- Job: keep the rotating vertical spindle of a surveying instrument from lifting out of its fixed sleeve, without touching the sleeve in use.
- Datum: the sleeve's lower end face, measured downward. The sleeve is hardened steel, with a 22 mm bore broken by 0.5 mm.
- The spindle carries an M20 × 0.75 thread from 0 to 6.5 mm, where it ends. Another unit is screwed on there, so nothing may stand below 6.5 mm.
- A fixed bore of 26.4 mm surrounds the place.
- Axial play of the spindle: about 0.05 mm, set at assembly from below.
- Load: when the instrument is lifted, its base hangs here, 20 N, or 60 N with a jerk.
- Turned by hand, greased, −20 to +50 °C.
- 2,000 a year.

The play has to be set, so the nut meets no shoulder. It is run up to the sleeve, turned back and fixed with thread lock. On a 0.75 mm pitch, 0.05 mm is 24° of turn, which a fitter can judge by eye.

It is turned from brass C360, which cuts a clean fine thread and won't gall on the hardened sleeve if they touch. The outside is 25.6 mm, which leaves 0.4 mm all round in the fixed bore. Inside its chamfers the top face overlaps the sleeve by a ring 1 mm wide, about 75 mm². At 60 N that is 0.8 MPa.

The nut is 5.95 mm high and ends 0.5 mm short of the spindle's end. There is no room for a spanner outside it, so a slot 3 mm wide and 1.5 mm deep crosses the lower face for a key.

CAD program (CadQuery, mm):

```python
"""Spindle nut. z points up from the instrument's underside: the sleeve's lower end face lies at z = 60, and the spindle ends at z = 53.5."""

import cadquery as cq

SLEEVE_Z = 60
SPINDLE_NUT_THREAD = 20
SPINDLE_Z = 53.5

nut = (
    cq.Workplane("XY", origin=(0, 0, SPINDLE_Z + 0.5))
    .circle(12.8)
    .circle(SPINDLE_NUT_THREAD / 2)
    .extrude(SLEEVE_Z - 0.05 - (SPINDLE_Z + 0.5))
)
nut = nut.faces("<Z").edges(cq.selectors.RadiusNthSelector(-1)).chamfer(0.4)
nut = nut.faces(">Z").edges(cq.selectors.RadiusNthSelector(-1)).chamfer(0.3)

slot = cq.Workplane("XY", origin=(0, 0, SPINDLE_Z)).rect(30, 3).extrude(2)

result = nut.cut(slot)
```
